Two standoffs hold the round crossbar of a steering frame in front of a lifting tool's body. The bar is 25 mm in diameter and its axis runs 83 mm in front of the body's steel plate, which is 8 mm thick and has two countersunk M6 holes for each standoff, 14 mm above and below the axis. From the other side a loose cap closes over the bar; its face stops 4 mm in front of the axis, and it has M5 clearance holes 17 mm above and below. A jerk on the handles twists the bar with 70 N m, and one standoff may have to take it all, so a 5 mm cross pin through the bar must be anchored too. The frame's angle must not creep. 50 a year.

Twist about the bar tries to tip the standoff off the plate, so height matters most. A solid block 46 mm high, 22 mm wide and 79 mm long sees only 9 MPa from 70 N m, which lets me use aluminium 6061 and save mass. It is sawn from 50 x 25 mm flat bar and milled to size, then the saddle is milled.

The saddle is a 12.5 mm radius, and the block's front ends 4 mm behind the axis. The 8 mm between block and cap lets the screws squeeze the bar before the faces meet.

The front has two M5 threads for the cap; the back has two M6 threads 19 mm deep. The upper M6 screw carries about 70 N m ÷ 37 mm = 1.9 kN, so long threads are worth having in aluminium. A 5 mm blind hole runs 30 mm into the block from the saddle. It anchors the pin, which stops creep that clamping alone could allow.

The part in CadQuery (millimetres):

```python
"""Frame standoff. The origin lies on the bar's axis, which is z; x runs back to the plate, and y is the height."""

import cadquery as cq

RIGHT = 1
LEFT = -1
SIDES = (-1, 1)
LEAD_IN = 0.5
PITCH = {5: 0.8, 6: 1}
BODY_GAP = 38
BODY_T = 8
BODY_Y = BODY_GAP / 2 + BODY_T
FRAME_Y = -110
TUBE_D = 25
STANDOFF_SCREW = 14
FRAME_PIN_D = 5
FRAME_PIN_L = 60
CLAMP_W = 46
CLAMP_T = 22
CLAMP_GAP = 4
CLAMP_SCREW = 17

STANDOFF_REACH = -FRAME_Y - BODY_Y


def bore(x, y, way, d, depth, tap=False):
    """A blind hole along x with a drill point; a tapped one runs on at core diameter below the thread."""
    r = d / 2
    outline = [(0, 0), (r, 0), (r, depth)]
    if tap:
        r = round(d - PITCH[d] + 0.01, 1) / 2
        outline += [(r, depth), (r, depth + 3 * PITCH[d])]
        depth += 3 * PITCH[d]
    outline.append((0, depth + 0.6 * r))
    plane = cq.Plane(origin=(x, y, 0), xDir=(0, -way, 0), normal=(0, 0, 1))
    return cq.Workplane(plane).polyline(outline).close().revolve(360, (0, 0, 0), (0, 1, 0))


# A block that takes a frame tube, whose axis is z.
standoff = (
    cq.Workplane("XY")
    .box(STANDOFF_REACH - CLAMP_GAP, CLAMP_W, CLAMP_T, centered=(False, True, True))
    .translate((CLAMP_GAP, 0, 0))
    .cut(cq.Workplane("XY").circle(TUBE_D / 2).extrude(CLAMP_T, both=True))
)

for s in SIDES:
    standoff = standoff.cut(bore(CLAMP_GAP, s * CLAMP_SCREW, RIGHT, 5, 14, tap=True))
    standoff = standoff.cut(bore(STANDOFF_REACH, s * STANDOFF_SCREW, LEFT, 6, 19, tap=True))
standoff = standoff.cut(bore(TUBE_D / 2 - LEAD_IN, 0, RIGHT, FRAME_PIN_D, FRAME_PIN_L / 2 + LEAD_IN))

result = standoff
```
